- Purpose: give the bare metal side of a delivery robot's tray a white surface where it shows between the front and rear wheels.
- Surface: a flat, vertical aluminium wall, smooth and without holes. Its flat part runs from 134.5 to 248 mm above the ground.
- Above it, a white side panel begins at 249 mm.
- Place: the skirt panel's middle is 196 mm above the ground and 32 mm behind the midpoint between the axles.
- Wheels: 250 mm in diameter, axles 390 mm apart and 125 mm above the ground. Their motor covers turn 16 mm outside the wall.
- No load beyond spray, grit and washing.
- Sun, rain and salt, −10 to 35 °C.
- Both sides of each robot have one: 60 a year.

Nothing here needs strength, so the panel is as thin as a handled sheet can sensibly be: 0.5 mm ASA, bonded flat to the wall. ASA holds its white outdoors. At 0.5 mm it takes almost nothing from the 16 mm beside the turning motor covers.

It is 390 mm long and 100 mm high. The height fits within the 113.5 mm of flat wall, so no edge has to follow the fold at the bottom, where it would peel. At mid-height the tyres leave about 180 mm of wall in view, so the panel's ends run behind them there. At the panel's upper edge they leave about 327 mm, to 164 mm either side of the midpoint between the axles, and the panel's middle lies 32 mm behind that midpoint. A length of 316 mm would therefore end 126 mm ahead of it, and a bare patch up to 38 mm long and 17 mm high would show behind the front tyre. At 390 mm the front end reaches 163 mm ahead, which leaves less than 3 by 1 mm bare at the upper front corner. The rear end, 227 mm behind the midpoint, stays hidden behind the rear tyre.

A laser cuts it from sheet with no tooling. The corners have a radius of 2 mm, since a sharp corner is the first to lift under a washing brush. It has no holes: screws would pierce a wall that keeps water out.

The part in CadQuery (millimetres):

```python
"""Skirt panel. Drawn lying flat and centred on the origin: x runs along the robot, y is up, and the face at z = 0 is bonded to the wall."""

import cadquery as cq

SKIRT = (390, 100, 0.5)  # its middle lies 32 behind the wheels' midpoint, and its front end still reaches the front tyre


def flat(width, height, thickness, corner):
    """A panel on z = 0."""
    return (
        cq.Workplane("XY")
        .rect(width, height)
        .extrude(thickness)
        .edges("|Z")
        .fillet(corner)
    )


result = flat(*SKIRT, 2)
```
